- Carries two spring guides across the top of a sheet-steel oven door, and stiffens the door there. The bottom edge needs the same, so 2,000 a year.
- Datum: the door's middle, on the inside of its face.
- The top flange's inner face is 208.5 mm up. Its rear edge is turned in, down to 200 mm, from 45 mm behind the datum; the part has to get in past it.
- The guides are M6 screws, 145 mm to each side and 185 mm up. Their seats and a 1 mm liner need a flat surface 17.5 mm behind the datum. The screws reach 8.4 mm forward of that surface.
- Each guide's spring pushes forward with 44 N, or 76 N with the pane pushed forward.
- Room: the window's surround ends 114.5 mm up, and hinge blocks start 196.5 mm to the right, at top and bottom.
- Dry, warm air.

The guides need a firm seat behind the door's skin, so this part turns the door's edge into a closed box. It is a strip of 1.5 mm DC01, bent on the brake. One 15 mm foot lies on the door's face and another on its flange, both for spot welds. Between them a flat crown stands 17.5 mm behind the face.

The crown has two 8.75 mm holes, +0.08/−0, for press-in M6 nuts, since 1.5 mm of sheet is too thin for a useful M6 thread. The usual M6 nut has a collar of up to 8.72 mm, which is 0.02 mm too big for an 8.7 mm hole. The screws' tips stay 17.5 − 8.4 = 9.1 mm clear of the door's skin.

The rear foot ends 32.5 mm behind the face, in front of the turned-in edge. The fitter passes the part in 10 mm low, then lifts it against the flange.

At 356 mm long it stops 18.5 mm short of the hinge block. Its two ends are alike, so the same piece turned half round fits the bottom edge.

The model, in FreeCAD:

```python
"""Door stiffener. With the door's face and flange it makes a box. Its origin is the middle of the face's inside; y points up, z forward."""

import math

import FreeCAD as App
import Part
from FreeCAD import Vector

SHEET_T = 1.5
CLINCH = {3: (4.2, 6.3, 1.5), 4: (5.4, 7.9, 2), 6: (8.75, 11, 4)}  # hole (+0.08/-0), body and height of the clinch nuts
DOOR_H = 420
GUIDE_X = 145
GUIDE_Z = 185
HAT_L, HAT_FOOT, HAT_H, HAT_Z = 356, 15, 17.5, 158
SIDES = (-1, 1)


def rounded(points, radii):
    """Edges of the line through the points, with its square corners rounded to the radii."""
    edges = []
    start = points[0]
    for a, corner, b, r in zip(points, points[1:], points[2:], radii):
        u = (a - corner).normalize()
        v = (b - corner).normalize()
        p, q = corner + u * r, corner + v * r
        middle = corner + (u + v) * (r * (1 - math.sqrt(0.5)))
        edges.append(Part.LineSegment(start, p).toShape())
        edges.append(Part.Arc(p, middle, q).toShape())
        start = q
    edges.append(Part.LineSegment(start, points[-1]).toShape())
    return edges


def folded(points, t, width):
    """Bent sheet, centred on the YZ plane: the metal lies left of the line through the points; inside radius t."""
    line = [Vector(-width / 2, y, z) for y, z in points]
    left = [Vector(1, 0, 0).cross((b - a).normalize()) for a, b in zip(line, line[1:])]
    other = [p + (m + n) * (t / (1 + m.dot(n))) for p, m, n in zip(line, left[:1] + left, left + left[-1:])]
    line_radii = [2 * t if m.cross(n).x > 0 else t for m, n in zip(left, left[1:])]
    other_radii = [3 * t - r for r in line_radii]
    edges = rounded(line, line_radii)
    edges.append(Part.LineSegment(line[-1], other[-1]).toShape())
    edges += rounded(other[::-1], other_radii[::-1])
    edges.append(Part.LineSegment(other[0], line[0]).toShape())
    return Part.Face(Part.Wire(edges)).extrude(Vector(width, 0, 0))


t, edge = SHEET_T, DOOR_H / 2 - 2 * SHEET_T
hat = folded([(HAT_Z - HAT_FOOT, -t), (HAT_Z, -t), (HAT_Z, -HAT_H), (edge, -HAT_H), (edge, -HAT_H - HAT_FOOT)], t, HAT_L)
for s in SIDES:
    hat = hat.cut(Part.makeCylinder(CLINCH[6][0] / 2, t + 2, Vector(s * GUIDE_X, GUIDE_Z, -HAT_H - 1)))

result = hat
Part.show(result)
```
